Ten syringe plungers are pushed at once by this part, which rides on the front of a motor-driven carriage. Datum: middle of its lower edge.

- Plungers: thumb discs 17 mm across, centres 11 mm above the datum, at 18.5, 43.5, 68.5, 93.5 and 118.5 mm to either side. They press with 17.8 N each.
- Behind it lies a steel bar, 6 mm thick, 12 mm high and 238 mm long, level with the lower edge. The bar gives the stiffness.
- M3 threads in the carriage, reached through the bar: 6 mm above the datum, in the middle and at ±50 mm.
- The front must be smooth, since a disc can rest anywhere on it.
- A release knob stands 9 mm behind it, above the bar.
- At the end of the carriage's travel, the bar's front is 5 mm from where the thumb discs stand with the plungers fully in, so thickness is limited to 4 mm.
- Hands reach past it all day; splashes of salt solution.
- Quantity: 400 a year.

Since the steel bar carries the bending, this can be a thin flat plate that gives the discs an even face. I use 3 mm 6061-T6, which stops 2 mm before the plungers are fully in and still takes a sunk M3 head with metal left behind it. The space at the knob is set by the bar, not by this thickness.

The outermost discs reach 118.5 + 8.5 = 127 mm from the middle. The plate is 264 mm long, so 5 mm remains beyond them. It's 32.5 mm high, and the discs lie between 2.5 and 19.5 mm, wholly on the plate. Their centres are in front of the bar, so the load goes almost straight into it.

Three 3.4 mm holes are countersunk to 7 mm. The heads lie just under the face, since the discs at 43.5 mm overlap two of them. The upper corners have a radius of 3 mm and the lower ones 1 mm.

The blank is laser-cut, drilled, tumbled to take off the sharp edges and powder coated.

The part in build123d (millimetres):

```python
"""Pusher plate. Flat in x and y, with the lower edge on y = 0; the plungers bear on its top face."""

from build123d import *

CLEAR = {2.5: 2.9, 3: 3.4, 4: 4.5, 5: 5.5}
SINK_D = 7
PLATE_T = 3
PLATE_L = 264
PLATE_Z = 116.5
PLATE_H = 32.5
PLATE_R = 3
RIB_H = 12
PLATE_SCREWS = [(y, PLATE_Z + RIB_H / 2) for y in (-50, 0, 50)]


def block_outline(width, low, high, radius):
    """A rectangle from low to high, with its upper corners rounded."""
    with BuildSketch(mode=Mode.PRIVATE) as outline:
        with Locations((0, low)):
            Rectangle(width, high - low, align=(Align.CENTER, Align.MIN))
        fillet(vertices().group_by(Axis.Y)[-1], radius)
    return outline.sketch


with BuildPart() as plate:
    with BuildSketch():
        add(block_outline(PLATE_L, 0, PLATE_H, PLATE_R))
        fillet(vertices().group_by(Axis.Y)[0], 1)
    extrude(amount=PLATE_T)
    with Locations(*[(y, z - PLATE_Z, PLATE_T) for y, z in PLATE_SCREWS]):
        CounterSinkHole(CLEAR[3] / 2, SINK_D / 2, counter_sink_angle=90)

result = plate.part
```
